Between a gripper's piston and its two jaws, one part must turn 15.5 mm of piston stroke into 13 mm at each jaw, pulling as well as pushing. Measured down from its top, with the rod axis as centre: each jaw has a T-slot slanted at 40° to the axis, 17 mm wide and 5.06 mm thick behind an 8.25 mm neck, with 0.6 mm corner radii. With the jaws closed, the slot spans 8.97 to 14.03 mm from the centre of the part's top, square to the slant, and its neck begins at 3.75 mm. The slot begins in an open mouth that the part enters from above. A pocket of 54 x 19 mm leaves the head 9.4 mm of depth when closed. Below it comes a 16 mm guide bore with a seal, then the piston, whose 16 mm seat ends at 58.3 mm. An M8 x 35 screw through the piston reaches 30.5 mm into the part. The piston must be drawn up over 26.5 mm of spring preload without a press. The pull reaches 2,160 N. The slides are greased; 1,500 a year are required.

I make head and rod in one piece of 16MnCr5, so the pull crosses no joint between them. The hooks are milled from both sides and the rod is turned; then the part is case-hardened and ground.

The head is 49 x 16.5 x 9 mm. Each side carries a hook 5 mm thick on a 7 mm web, which leaves 0.03 mm on each working face of the slot. The hook's edges have 0.5 mm chamfers to clear the slot's corner radii. Lead-ins at its lower end help it find the mouth.

The rod is ground to 15.94 mm. A relief 0.3 mm deep at its root lets the wheel run out; the solid neck there sees 2,160 / 185 = 12 MPa. A 30° lead at the free end spares the seal.

The end is tapped M8 to 34 mm, and the screw fills 30.5 mm of it. That exceeds the preload of 26.5 mm by 4 mm, so the screw catches before the springs do and pulls the piston home. The thread stays soft.

The part in CadQuery (millimetres):

```python
"""Wedge hook. Its top lies at z = 0."""

from math import cos, radians, sin, tan
import cadquery as cq

LEAD = 0.3  # chamfer at the mouths of holes
DRILL_POINT = 140
G_EIGHTH = 9.728  # ISO 228 G1/8
THREADS = {2: (0.4, 1.6), 2.5: (0.45, 2.05), 3: (0.5, 2.5), 4: (0.7, 3.3), 5: (0.8, 4.2), 6: (1, 5), 8: (1.25, 6.8), G_EIGHTH: (0.907, 8.8)}
PISTON_STROKE, WEDGE_ANGLE = 15.5, 40
WEDGE_Z, WEDGE_HEIGHT, WEDGE_LENGTH, WEDGE_WIDTH, WEB_WIDTH = -17.2, 9, 49, 16.5, 7
CORE_FACE, PULL_FACE, PUSH_FACE = 3.5, 9, 14  # square to the slides, from the middle of the wedge's top
HOOK_R = 0.5
HOOK_CHAMFER = 0.5
HOOK_LEAD, HOOK_LEAD_ANGLE, TIP_LEAD = 1, 60, 0.5  # lead-ins at a hook's lower end: on its pulling face, and on its sides
ROD_BORE, ROD_PLAY, ROD_LEAD = 16, 0.06, 0.5  # anodising in the guide bore takes 0.025 of the play
RELIEF_R, RELIEF_DEPTH, RELIEF_LENGTH, RELIEF_ANGLE = 0.8, 0.3, 2.5, 15  # DIN 509 E at the rod's root, where the grinding wheel runs out
RELIEF_RAMP = RELIEF_DEPTH / tan(radians(RELIEF_ANGLE))
ROD_THREAD = (8, 34, 37)  # size, tapped depth, drilled depth: the screw runs in further than the springs are preloaded
ROOF_Z = -32.5
SEAL_LEAD_ANGLE = 30
BOSS_HEIGHT = 12
RECESS_DEPTH = BOSS_HEIGHT
ROD_SEAT_DEPTH = 15
FACE_PAD_HEIGHT = 0.5
PISTON_Z = ROOF_Z - FACE_PAD_HEIGHT - PISTON_STROKE
ROD_END_Z = PISTON_Z - RECESS_DEPTH - ROD_SEAT_DEPTH
WEDGE_OVERALL = WEDGE_Z - ROD_END_Z


def point_length(d, angle=DRILL_POINT):
    return d / 2 / tan(radians(angle / 2))


def slide_x(face, z):
    """Where a slanted face of the wedge lies at a level, measured from the wedge's top."""
    return face / cos(radians(WEDGE_ANGLE)) - z * tan(radians(WEDGE_ANGLE))


def slide_plane(z, side=1, x=0, angle=WEDGE_ANGLE):
    """The section square to a slide: x runs outward across the slanted faces."""
    a = radians(angle)
    return cq.Plane(origin=(side * x, 0, z), xDir=(side * cos(a), 0, sin(a)), normal=(side * sin(a), 0, -cos(a)))


def hook_flare(side):
    """The section square to a hook's lead-in, where that leaves the pulling face."""
    z = HOOK_LEAD - WEDGE_HEIGHT
    return slide_plane(z, side, slide_x(PULL_FACE, z), HOOK_LEAD_ANGLE)


# Head with two slanted sides and blunt tips
top, bottom = slide_x(PUSH_FACE, 0), slide_x(PUSH_FACE, -WEDGE_HEIGHT)
wedge = (
    cq.Workplane("XZ")
    .polyline([(-bottom, -WEDGE_HEIGHT), (bottom, -WEDGE_HEIGHT), (top, 0), (-top, 0)])
    .close()
    .extrude(WEDGE_WIDTH / 2, both=True)
    .intersect(cq.Workplane("XY").box(WEDGE_LENGTH, 2 * WEDGE_WIDTH, 2 * WEDGE_HEIGHT))
)
tips = (
    cq.Workplane("XY")
    .rarray(WEDGE_LENGTH, WEDGE_WIDTH, 2, 2)
    .polygon(4, 2 * TIP_LEAD)
    .extrude(-WEDGE_HEIGHT)
)
wedge = wedge.cut(tips)

# Four grooves leave a T-shaped hook with chamfered edges on each side, and flare at its lower end
groove_y = (WEB_WIDTH + WEDGE_WIDTH) / 2
groove = cq.Sketch().rect(PULL_FACE - CORE_FACE, WEDGE_WIDTH).vertices().fillet(HOOK_R)
flare = cq.Sketch().rect(2 * HOOK_LEAD, WEDGE_WIDTH).vertices().fillet(HOOK_R)
for side in (-1, 1):
    grooves = (
        cq.Workplane(slide_plane(0, side))
        .pushPoints([((CORE_FACE + PULL_FACE) / 2, y) for y in (-groove_y, groove_y)])
        .placeSketch(groove)
        .extrude(WEDGE_LENGTH, both=True)
    )
    chamfers = (
        cq.Workplane(slide_plane(0, side))
        .pushPoints([(x, y) for x in (PULL_FACE, PUSH_FACE) for y in (-WEDGE_WIDTH / 2, WEDGE_WIDTH / 2)])
        .polygon(4, 2 * HOOK_CHAMFER)
        .extrude(WEDGE_LENGTH, both=True)
    )
    flares = (
        cq.Workplane(hook_flare(side))
        .pushPoints([(-HOOK_LEAD, y) for y in (-groove_y, groove_y)])
        .placeSketch(flare)
        .extrude(4 * HOOK_LEAD, both=True)
    )
    wedge = wedge.cut(grooves).cut(chamfers).cut(flares)

# Rod, with a lead-in for its seal and a rounded relief at its root, which runs out on the head's sides
r, lead = (ROD_BORE - ROD_PLAY) / 2, ROD_LEAD / tan(radians(SEAL_LEAD_ANGLE))
neck, land = r - RELIEF_DEPTH, -WEDGE_HEIGHT - RELIEF_LENGTH
rod = (
    cq.Workplane("XZ")
    .moveTo(0, -WEDGE_HEIGHT)
    .lineTo(0, -WEDGE_OVERALL)
    .lineTo(r - ROD_LEAD, -WEDGE_OVERALL)
    .lineTo(r, lead - WEDGE_OVERALL)
    .lineTo(r, land)
    .lineTo(neck, land + RELIEF_RAMP)
    .lineTo(neck, -WEDGE_HEIGHT - RELIEF_R)
    .tangentArcPoint((neck + RELIEF_R, -WEDGE_HEIGHT), relative=False)
    .close()
    .revolve(360, (0, 0, 0), (0, 1, 0))
)
envelope = (
    cq.Workplane("XY")
    .box(WEDGE_LENGTH, WEDGE_WIDTH, WEDGE_OVERALL)
    .translate((0, 0, -WEDGE_OVERALL / 2))
)
wedge = wedge.union(rod).intersect(envelope)

d, thread_depth, depth = ROD_THREAD
core = THREADS[d][1]
thread = (
    cq.Workplane("XZ", origin=(0, 0, -WEDGE_OVERALL))
    .polyline([
        (0, 0), (d / 2 + LEAD, 0), (d / 2, LEAD), (d / 2, thread_depth),
        (core / 2, thread_depth), (core / 2, depth), (0, depth + point_length(core)),
    ])
    .close()
    .revolve(360, (0, 0, 0), (0, 1, 0))
)
wedge = wedge.cut(thread)

result = wedge
```
